- A hand crank sits under a round hatch in a plastic hood, with gears turning below it. This part must keep fingers from the gears while the crank is used.
- Datum: the crank's upright axis, at the underside of its wheel.
- Wheel: 110 mm across, 10 mm thick. Its knob reaches 40 mm above the datum.
- Hood: its underside crosses the axis 58.5 mm above the datum and slopes 12 degrees down to the rear. The hatch is 116 mm across, measured on the slope and centred on the axis.
- The hood lifts straight up for service and takes this part along.
- Load: only a hand that brushes against it.
- Yearly need: 60.

A slanted top on an upright tube is awkward to machine but costs nothing extra in a printed part, so the well is sintered in PA12.

The tube stands upright although the hood slopes, because the hood has to lift straight off over the wheel. Its bore is 118 mm, which leaves 4 mm round the 110 mm wheel: enough to find its place when the hood comes down, and too little for a finger. The lower edge is level with the wheel's underside, so wheel and tube overlap by the wheel's full 10 mm.

With no load to carry, a 2.5 mm wall is enough. At the top, a 3 mm flange of 132 mm diameter follows the slope. It gives a ring 5 to 7 mm wide round the hatch for bonding to the hood, so no screw heads show from above.

The part in CadQuery (millimetres):

```python
"""Crank well."""

from math import cos, radians, sin
import cadquery as cq

WALL = 3
GLUE = 0.1
HEAD_TOP = 1079
CONSOLE_Y, CONSOLE_SLOPE = 10, 12
HATCH_AT, HATCH_D = (85, 194.2), 116  # centre on the hood's slope, and diameter
WIRE_Z = 907
DRUM_X = 85
DRUM_Y = 200
HUB_TOP = 22
SPINDLE_RISE = 46
CRANK_D = 110
CRANK_Z = WIRE_Z + HUB_TOP + SPINDLE_RISE


def leaning(point, angle):
    """A plane through point that faces forward and is tipped up by angle."""
    return cq.Plane(point, (1, 0, 0), (0, -cos(radians(angle)), sin(radians(angle))))


CONSOLE = leaning((0, CONSOLE_Y, HEAD_TOP - 2), 90 + CONSOLE_SLOPE)


def make_crank_well():
    """It hangs under the hatch and closes round the crank wheel, so that no finger reaches the drive.

    Drawn where it stands in the machine, z up from the floor: the brief's datum lies at (85, 200, 975).
    """
    underside = cq.Workplane(CONSOLE).workplane(offset=-WALL - GLUE).plane
    floor = cq.Workplane("XY", origin=(DRUM_X, DRUM_Y, CRANK_Z))

    above = cq.Workplane(underside).rect(800, 800).extrude(200)
    flange = cq.Workplane(underside).center(*HATCH_AT).circle(HATCH_D / 2 + 8).extrude(-WALL)
    bore = floor.circle((CRANK_D + 8) / 2).extrude(90)

    return floor.circle(CRANK_D / 2 + 6.5).extrude(90).cut(above).union(flange).cut(bore)


result = make_crank_well()
```
